Design the screw that holds a rubber sealing pellet in the nitrogen port of a bicycle shock.

- Port: M5 x 0.8, tapped 7.2 mm deep from its face, with a flat floor at 9 mm.
- Pellet: 4.3 mm across, 3.8 mm long, on that floor. The screw has to shorten it by about 0.6 mm.
- A straight filling needle, under 2 mm thick, must reach the pellet with the screw already tight.
- Nothing may stand above the port's face, as the swing arm's mount is close by.
- Gas behind the pellet reaches 85 bar. If it leaks past the rubber it acts on the full 4.2 mm hole.
- The port is open to rain and mud.
- Yearly need: 20,000.

The needle has to pass through the screw and a key has to turn it, so one hole does both: a 2.5 mm hexagon right through. There is no head, since nothing may stand above the face.

With the pellet squeezed to 3.2 mm, 5.8 mm of port is left. A length of 5 mm puts the outer end 0.8 mm below the face. Both ends have 0.5 mm chamfers, so the thread starts easily and the inner end has no sharp rim against the rubber.

Even if gas gets past the pellet, 85 bar on 4.2 mm is only 118 N. The thin wall between hexagon and thread carries that easily.

It is turned from 303 stainless bar, which machines well and stands the wet port.

The model, in CadQuery:

```python
"""Pellet screw."""

import math

import cadquery as cq

M5 = (5, 0.8)
PLUG_L = 5
PLUG_HEX = 2.5

screw = (
    cq.Workplane("YZ")
    .circle(M5[0] / 2)
    .extrude(PLUG_L)
    .edges("%CIRCLE")
    .chamfer(0.5)
)
hexagon = (
    cq.Workplane("YZ")
    .polygon(6, PLUG_HEX / math.cos(math.pi / 6))
    .extrude(PLUG_L)
)

result = screw.cut(hexagon)
```
